Where each arm of a spraying drone leaves the body, the gap round it must be closed against rain, dust and spray. 12,000 pieces a year.

Datum: the arm's axis, at the outer end face of the clamp that holds the arm inside the body. Distances run outward.

- The arm is a round tube, 40 mm in diameter. The piece is slid on from its free end.
- The body wall is 2.2 mm thick and leans slightly. Its inner face is 3.9 mm out at the bottom of the notch and 5.8 mm out at the rim.
- The notch is a U, 50 mm wide with a 25 mm radius about the axis, open upward to the rim 25 mm above the axis. A foam gasket presses down on the rim.
- The next fitting on the arm starts 63 mm out.
- The piece must not work its way out under vibration, and carries no load.
- Sunlight, crop chemicals, daily hosing.

The notch, the tube and the gasket above meet at one place, so one soft piece should fill all three gaps. EPDM stands sunlight and watery chemicals, and compression moulding suits its thick, simple shape.

A 9 mm deep plug has the notch's own outline and passes right through the leaning wall. Its flat top is level with the rim, so the gasket runs across without a step. Behind the wall, a flange 3.4 mm thick reaches 2 mm past the notch. The clamp's face stops it on one side and the wall on the other, with 0.5 mm to spare at the bottom of the notch, so it can't leave.

Outside, a ring about 4 mm thick lengthens the fit on the tube to 26 mm. It has 24 ribs. The 40 mm bore matches the tube, with a chamfer at its inner end. That lets the piece slide on by hand, but it seals against splash, not standing water.

CAD program (CadQuery, mm):

```python
"""Root collar. Rubber: the flange is trapped between socket and shell, the plug fills the notch, the ribbed ring hugs the arm."""

import math
import cadquery as cq

DRAFT = 1  # degrees, mouldings
ARM_Z = 515
RIM_Z = 540
NOTCH_R = 25
INNER_D = 40
COLLAR_L, COLLAR_FLANGE = 26, 3.4


def tan(angle):
    return math.tan(math.radians(angle))


def rod(d, length, draft):
    """A round boss from the origin; it narrows by its draft."""
    return cq.Workplane(obj=cq.Solid.makeCone(d / 2, d / 2 - length * tan(draft), length))


def notch(radius):
    """The U in the shell's wall that a root collar fills."""
    return (
        cq.Workplane("XY")
        .moveTo(-radius, 0)
        .lineTo(-radius, RIM_Z - ARM_Z)
        .lineTo(radius, RIM_Z - ARM_Z)
        .lineTo(radius, 0)
        .threePointArc((0, -radius), (-radius, 0))
        .close()
    )


ribs = (
    cq.Workplane("XY", origin=(0, 0, 9))
    .polarArray(NOTCH_R - 1.4, 0, 360, 24)
    .rect(2.4, 3)
    .extrude(COLLAR_L - 11)
)

collar = (
    notch(NOTCH_R + 2).extrude(COLLAR_FLANGE)
    .union(notch(NOTCH_R).extrude(9))
    .union(rod(2 * NOTCH_R - 2, COLLAR_L, DRAFT))
    .union(ribs)
    .cut(cq.Workplane("XY").circle(INNER_D / 2).extrude(COLLAR_L))
)

# lead-in at the mouth of the bore
collar = collar.faces("<Z").edges("%CIRCLE").edges(cq.selectors.RadiusNthSelector(0)).chamfer(0.6)

result = collar
```
